Your part locks a drone's folding arm by drawing two round rims together. Positions are from the arm's axis, in the joint plane; "out" is away from the hinge pin.

The rims are 114 mm across. Each is 8 mm thick at its edge and 11 mm at the 92 mm neck behind it. The part swings on an 8 mm shoulder screw, parallel to the arm, 68 mm above the axis, and must open 35 degrees and stop there. At its lower end it carries a 10 mm thick latch lever on a 6 mm pin, 35 mm out and 68 mm down, and an M8 × 1 plunger 17 mm out and 78 mm down that pins the lever.

Lift tries to part the rims at the bottom with about 5 kN in hover, 8.3 kN in a pull-up. Worked by hand, outdoors, in spray. 2,000 a year.

The rims taper, so a groove with the same taper turns an inward pull into a squeeze along the arm. That makes a curved jaw with a wedge groove inside and a fork below, which is slow to mill from solid. I cast it in A356 by investment casting, with one slide for the groove and one for the fork, then ream and tap the bores in a jig and paint it.

The jaw is 29.5 mm wide. The wedge bears from 30 to 133 degrees round from the top and has 0.5 mm of ease beyond, so the ends don't dig in. The parting force is greatest at the bottom, so the back's lower arc is dropped 12 mm, which makes the back 9 mm thicker at the fork. The groove's root has a 3.5 mm radius and the fork's 4 mm, against cracks.

The fork is 10.6 mm wide for the 10 mm lever. A narrow heel at the pivot meets the fixed rim at 35 degrees.

CAD program (FreeCAD, mm):

```python
"""Clamp jaw."""

import math
import FreeCAD as App
import Part
from FreeCAD import Vector

O = Vector(0, 0, 0)
X = Vector(1, 0, 0)
Y = Vector(0, 1, 0)
BOTH = (-1, 1)


def sin(degrees):
    return math.sin(math.radians(degrees))


def cos(degrees):
    return math.cos(math.radians(degrees))


NECK_R = 46
RIM_R = 57
RIM_ROOT = 11
RIM_EDGE = 8
EAR_Z, EAR_R, JAW_HALF, JAW_IN, JAW_OUT, JAW_ARC, JAW_OPEN, JAW_HEEL = 68, 9.5, 15, 49, 67, (25, 146), 35, 3
JAW_FACE, JAW_WAIST = JAW_HALF - 0.25, (3, 36, 3)  # between two scallops: half its width, their diameter and depth
JAW_SWELL, FORK_ANGLE, FORK_ROOT = 12, 142, 4  # the back deepens toward the lever's fork, where the arm's lift pries the rims apart
JAW_GRIP, GROOVE_EASE, GROOVE_ROOT = (30, 133), 0.5, 3.5  # the arc over which the wedge bears, its play beyond that, depth and radius of its root
LEVER_PIN = (-35, -EAR_Z)
LEVER_SLOT = 10.6
DETENT = (-17, -78)
CATCH = (8, 15, 4, 4, (10, 5), (18, 17))  # index plunger: thread, its length, pin, travel, hexagon, knob


def swung(point, pivot, angle):
    u, v = point[0] - pivot[0], point[1] - pivot[1]
    return pivot[0] + u * cos(angle) - v * sin(angle), pivot[1] + u * sin(angle) + v * cos(angle)


def pad(points, start, end, radius=0):
    """Extrude an outline, given in y and z, from start to end along x."""
    corners = [Vector(start, y, z) for y, z in points]
    solid = Part.Face(Part.makePolygon(corners + corners[:1])).extrude(X * (end - start))
    if radius:
        middle = (start + end) / 2
        solid = solid.makeFillet(radius, [e for e in solid.Edges if abs(e.CenterOfMass.x - middle) < 0.01])
    return solid


def boss(at, d, start, end):
    """A round boss or hole along x, at a point given in y and z."""
    return Part.makeCylinder(d / 2, abs(end - start), Vector(start, *at), Vector(end - start, 0, 0))


JAW_BORES = [((0, EAR_Z), 8.05), (LEVER_PIN, 5.97), (DETENT, CATCH[0])]


def jaw_point(radius, angle):
    """On the jaw's side of the arm, at an angle from the top."""
    return -radius * sin(angle), radius * cos(angle)


def jaw_groove(ease=0):
    """Section of the two rims as the jaw's wedge faces grip them, with a rounded root."""
    root = RIM_ROOT + ease
    lean = math.degrees(math.atan2(RIM_ROOT - RIM_EDGE, RIM_R - NECK_R))
    centre = RIM_EDGE + ease - GROOVE_ROOT / cos(lean)
    right = [Vector(centre + GROOVE_ROOT * cos(a), 0, RIM_R + GROOVE_ROOT * sin(a)) for a in (lean, 45 + lean / 2, 90)]
    left = [Vector(-p.x, 0, p.z) for p in reversed(right)]
    sides = Part.makePolygon([left[-1], Vector(-root, 0, NECK_R), Vector(-root, 0, 0),
                              Vector(root, 0, 0), Vector(root, 0, NECK_R), right[0]])
    return Part.Face(Part.Wire(sides.Edges + [
        Part.Arc(*right).toShape(),
        Part.LineSegment(right[-1], left[0]).toShape(),
        Part.Arc(*left).toShape(),
    ]))


half, pivot, (waist, scallop, deep) = JAW_FACE, (0, EAR_Z), JAW_WAIST
heel = swung((RIM_R * sin(13), RIM_R * cos(13)), pivot, JAW_OPEN)
upper_lip, lower_lip = (jaw_point(JAW_IN, angle) for angle in JAW_ARC)

top = [Vector(-half, JAW_OUT, 0), Vector(-half, 0, JAW_OUT), Vector(-half, -JAW_OUT, 0)]
bottom = [Vector(-half, -JAW_OUT, -JAW_SWELL), Vector(-half, 0, -JAW_SWELL - JAW_OUT), Vector(-half, JAW_OUT, -JAW_SWELL)]
slot = Part.Wire([
    Part.Arc(*top).toShape(),
    Part.LineSegment(top[-1], bottom[0]).toShape(),
    Part.Arc(*bottom).toShape(),
    Part.LineSegment(bottom[-1], top[0]).toShape(),
])
jaw = Part.Face(slot).extrude(X * (2 * half))
jaw = jaw.makeChamfer(3, [e for e in jaw.Edges if abs(e.CenterOfMass.x) > half - 0.01])
jaw = jaw.cut(boss((0, 0), 2 * JAW_IN, -half, half))
sector = [(0, 0)] + [jaw_point(100, angle) for angle in (JAW_ARC[0], 60, 100, JAW_ARC[1])]
jaw = jaw.common(pad(sector, -half, half))
jaw = jaw.fuse(pad([(-40, 44), upper_lip, (0, EAR_Z - 8), (0, EAR_Z + 9), (-12, EAR_Z + 6), (-32, 62)], -half, half)).removeSplitter()
jaw = jaw.fuse(pad([(0, EAR_Z - 8), heel, (heel[0] + 1, heel[1] + 4), (3, EAR_Z + 8)], -JAW_HEEL, JAW_HEEL)).removeSplitter()
jaw = jaw.fuse(boss(pivot, 2 * EAR_R, -half, half)).removeSplitter()

for side in BOTH:
    jaw = jaw.cut(Part.makeCylinder(scallop / 2, deep, Vector(side * (waist + scallop / 2), -JAW_OUT, 0), Y))
    inner, outer = side * LEVER_SLOT / 2, side * half
    cheek = [(-56, -34), (LEVER_PIN[0] - 7, LEVER_PIN[1] - 6), (DETENT[0] - 1, DETENT[1] - 8), (DETENT[0] + 7, DETENT[1] + 3), (-29, -52)]
    jaw = jaw.fuse(pad(cheek, inner, outer, 2)).removeSplitter()
    jaw = jaw.fuse(pad([lower_lip, jaw_point(JAW_OUT, JAW_ARC[1]), DETENT], inner, outer)).removeSplitter()
    jaw = jaw.fuse(boss(DETENT, 2 * CATCH[0], inner, outer)).removeSplitter()

fork = Part.makeBox(LEVER_SLOT, 20, 100, Vector(-LEVER_SLOT / 2, -20, 0))
fork = fork.makeFillet(FORK_ROOT, [e for e in fork.Edges if abs(e.CenterOfMass.z - 50) < 0.01])
jaw = jaw.cut(fork.rotated(O, X, FORK_ANGLE))

# the groove, then its run-outs at the jaw's ends
jaw = jaw.cut(jaw_groove().revolve(O, X, 180))
eased = jaw_groove(GROOVE_EASE)
jaw = jaw.cut(eased.revolve(O, X, JAW_GRIP[0]))
jaw = jaw.cut(eased.rotated(O, X, JAW_GRIP[1]).revolve(O, X, 180 - JAW_GRIP[1]))
jaw = jaw.cut(eased.extrude(Y * EAR_R))

for at, d in JAW_BORES:
    jaw = jaw.cut(boss(at, d, half, half - 2 * JAW_HALF))

result = jaw.removeSplitter()
Part.show(result)
```
